The front and sides of an instrument's tower need a smooth skin. Datum: x rearward from the flat front, y from the middle, z from the bench, in mm.

- Lid: flat front, sides of radius 130 about x = 80; its underside at z = 851.
- Rear cover: meets the skin 70° either side of the rear.
- Cover strips: 5 thick, welded inside the skin behind both seams from z = 270 to 849; they take the rear cover's screws.
- Deck: slopes up rearward at 18° from z = 205 at the front; a sealant bead closes the joint.
- Inner frame: a channel 180 wide, its web against the front.
- Valves, 20 shanks, at (y, z): (±35, 761), (0, 730), (40, 543), (0, 516).
- Magnet 118 x 80 passes at z = 346. M4 screws at (±62, 346 ± 48.5) and (±11, 589); M3 at (±10, 808); a way of 8 x 12 for a plug at z = 808.
- Load: 90 N of bags, and a 69 N push at z = 1,103.
- 150 a year.

A skin with one radius and two tight corners suits sheet: I take 2 mm aluminium 5052-H32, cut it flat by laser with all its openings, roll the sides and bend the corners. No forming tool is needed for 150 a year, and the lid can be welded on.

The flat front is 199 mm wide, so the frame's 180 mm web lies fully against it. Valves and screws clamp the two together, and the push passes into the frame there. Between the valve rows at 761 and 516 it makes 69 x (1,103 - 516)/245 = 165 N, spread over the upper valves.

The magnet's window is 124 x 86 mm, 3 mm clear on each side. Valve holes are 20.4 mm.

The foot is cut to the deck's slope and ends 1.5 mm above it, so the skin never rests on the plastic. The two rear edges stay in reach when the cover is off. Their outer and inner corners all have a radius of 0.3 mm over their whole length. The cover strips hide the inner ones only from z = 270 up: with the outer ones alone rounded, the last 23 mm of each inner corner would stay sharp and in reach.

CAD program (CadQuery, mm):

```python
"""Tower shell."""

import math
import cadquery as cq


def sin(a):
    return math.sin(math.radians(a))


def cos(a):
    return math.cos(math.radians(a))


SLOPE = 18
DECK_Z = 205
TOWER_X = 80
TOWER_R = 130
TOWER_TOP = 857
SKIN = 2
TOP_T = 6
NOSE_R = 6
NOSE_FLAT = 3
SEAM_ANGLE = 70
EDGE_BREAK = 0.3  # the radius on the open edges of shell and rear cover, which are too long for the tumbler: their flat blanks are brushed
TOWER_GAP = 1.5
LEAD_WAY = (8, 12, 2)  # passes a three-way plug
SENSOR_Z = 808
SENSOR_PITCH = 20
HOLDER_Z = 589
HOLDER_PITCH = 22
MAGNET_Z = 346
HOUSING_SCREWS = [(y, MAGNET_Z + z) for y in (-62, 62) for z in (-48.5, 48.5)]
POLE_GAP = 34
MAGNET = (40, 20, 80)
SHOE_T = 4
YOKE_T = 20
REBATE = 2
YOKE_HALF = POLE_GAP / 2 + SHOE_T + MAGNET[1] - REBATE + YOKE_T
YOKE_PLAY = 3
SHANK_D = 20
SHANK_HOLE = SHANK_D + 0.4
TOWER_VALVES = [(35, 761), (0, 730), (-35, 761), (40, 543), (0, 516)]  # y, z of valves 1 to 5
DECK = cq.Plane(origin=(0, 0, DECK_Z), xDir=(cos(SLOPE), 0, sin(SLOPE)), normal=(-sin(SLOPE), 0, cos(SLOPE)))
ENDWISE = "YZ"  # its z runs to the rear

NOSE_REACH = math.hypot(TOWER_R - NOSE_R, NOSE_FLAT)
NOSE_ANGLE = math.degrees(math.acos((NOSE_R - TOWER_X) / NOSE_REACH) - math.atan2(NOSE_FLAT, TOWER_R - NOSE_R))  # where the round ends
NOSE_Y = math.sqrt(NOSE_REACH ** 2 - (TOWER_X - NOSE_R) ** 2)
YOKE_WINDOW = (2 * (YOKE_HALF + YOKE_PLAY), MAGNET[2] + 2 * YOKE_PLAY, 6)
HOLDER_SCREWS = [(y, HOLDER_Z) for y in (-HOLDER_PITCH / 2, HOLDER_PITCH / 2)]
SENSOR_SCREWS = [(y, SENSOR_Z) for y in (-SENSOR_PITCH / 2, SENSOR_PITCH / 2)]


def tower_plan(inset, z):
    """The tower shell's plan: round sides, two small corners and the flat front, closed straight across the seams."""
    radius, nose = TOWER_R - inset, NOSE_R - inset

    def side(angle, hand=1):
        return TOWER_X + radius * cos(angle), hand * radius * sin(angle)

    def corner(angle, hand=1):
        return NOSE_R + nose * cos(angle), hand * (NOSE_Y + nose * sin(angle))

    side_middle = (SEAM_ANGLE + NOSE_ANGLE) / 2
    corner_middle = (NOSE_ANGLE + 180) / 2
    return (
        cq.Workplane("XY", origin=(0, 0, z))
        .moveTo(*side(SEAM_ANGLE))
        .threePointArc(side(side_middle), side(NOSE_ANGLE))
        .lineTo(*corner(NOSE_ANGLE))
        .threePointArc(corner(corner_middle), (inset, NOSE_Y))
        .lineTo(inset, -NOSE_Y)
        .threePointArc(corner(corner_middle, -1), corner(NOSE_ANGLE, -1))
        .lineTo(*side(NOSE_ANGLE, -1))
        .threePointArc(side(side_middle, -1), side(SEAM_ANGLE, -1))
        .close()
    )


def window(z, width, height, radius):
    """A rounded opening through the tower's front."""
    return (
        cq.Workplane(ENDWISE)
        .center(0, z)
        .rect(width, height)
        .extrude(SKIN)
        .edges("|X")
        .fillet(radius)
    )


def front_holes(places, d):
    return cq.Workplane(ENDWISE).pushPoints(places).circle(d / 2).extrude(SKIN)


# the space inside the sheet, above the deck
below_deck = cq.Workplane(DECK).workplane(offset=TOWER_GAP).rect(2000, 2000).extrude(-500)
inside = tower_plan(SKIN, DECK_Z - 10).extrude(TOWER_TOP - TOP_T - (DECK_Z - 10)).cut(below_deck)

# the sheet's edges are square to it, as the laser leaves them
panels = [face.thicken(SKIN) for face in inside.faces("not(>Z or <Z or >X)").vals()]
shell = cq.Workplane(obj=panels[0].fuse(*panels[1:]).clean())

shell = (
    shell
    .cut(window(MAGNET_Z, *YOKE_WINDOW))
    .cut(front_holes(HOLDER_SCREWS + HOUSING_SCREWS, 4.5))
    .cut(front_holes(SENSOR_SCREWS, 4))
    .cut(window(SENSOR_Z, *LEAD_WAY))
    .cut(front_holes(TOWER_VALVES, SHANK_HOLE))
)

# outer and inner corners of both rear edges: below the cover strips the inner ones lie open too
shell = shell.edges("|Z").filter(lambda edge: edge.Center().x > TOWER_X).fillet(EDGE_BREAK)

result = shell
```
